The leaf springs of a vibratory feeder need a foot that joins them to the frame. The frame's two side plates are 54 mm apart inside. One M6 screw a side, on a common axis, comes through a slot in each 6 mm plate with a 1.6 mm washer and reaches 8.4 mm inside. The foot turns on this axis when the spring angle is set. After that only friction holds it, with each screw tightened to 12.5 Nm.

On one flat face it carries a stack of leaves 40 mm wide, held by two M6 bolts 18 mm apart, centred between the plates and tightened to the same torque. The bolts' nuts cannot be reached with a spanner.

The leaves bring 265 N and a moment of 7.4 Nm about the screw axis, reversing 100 times a second. Two go into each feeder, 800 a year.

Friction has to hold 7.4 Nm. A 12.5 Nm M6 screw gives about 10 kN, and on a 14 x 14 mm end face, with friction of 0.15 at a mean radius near 5 mm, the two ends together resist about 15 Nm. So the seat is a square bar, 14 x 14 x 54, sawn and milled from C45, which stands the clamping pressure, and blackened.

The long edges are rounded 0.5 mm, because the leaves bend over them at every stroke.

Bolt holes are 6.2 mm, close enough to locate the leaves. On the back, two grooves 10.2 wide and 3.5 deep hold the 10 mm nuts by their flats, so the bolts are tightened from the leaf side.

The M6 threads in the ends are 10 deep for 8.4 of screw. Their drillings stop at 12 mm and leave 2.9 mm of steel before the bolt holes.

The model, in build123d:

```python
"""Lower seat."""

from build123d import *

PITCH = {4: 0.7, 5: 0.8, 6: 1}
TAP_DRILL = {4: 3.3, 5: 4.2, 6: 5}
CLOSE = {5: 5.2, 6: 6.2}  # where the screw also locates
PLATE_SPAN = 54  # between the side plates
BOLT_PITCH = 18
SEAT, GROOVE_W, GROOVE_DEPTH = 14, 10.2, 3.5  # the grooves keep the nuts from turning
EDGE_R = 0.5  # on seats and clamp plates, where the leaves bend over them
LOWER_DEPTH = 10
UP = (Align.CENTER, Align.CENTER, Align.MIN)


def pair(pitch, middle=0):
    return middle - pitch / 2, middle + pitch / 2


def on_side(x, y, z):
    """A place on a side face, with its z pointing away from the centre line."""
    return Location((x, y, z), (-90 if y > 0 else 90, 0, 0))


def on_both_sides(places, y):
    return [on_side(x, side, z) for side in (-y, y) for x, z in places]


def drill_depth(d, depth):
    return depth + 2 * PITCH[d]


def tapped_hole(d, depth, drilled=None):
    CounterBoreHole(TAP_DRILL[d] / 2, d / 2, depth, drilled or drill_depth(d, depth))


span = PLATE_SPAN
depth = LOWER_DEPTH
drilled = None

with BuildPart() as bar:
    Box(SEAT, span, SEAT)
    fillet(bar.edges().filter_by(Axis.Y), EDGE_R)
    with Locations([(0, y, -SEAT / 2) for y in pair(BOLT_PITCH)]):
        Box(SEAT, GROOVE_W, GROOVE_DEPTH, align=UP, mode=Mode.SUBTRACT)
        Hole(CLOSE[6] / 2)
    with Locations(on_both_sides([(0, 0)], span / 2)):
        tapped_hole(6, depth, drilled)

result = bar.part
```
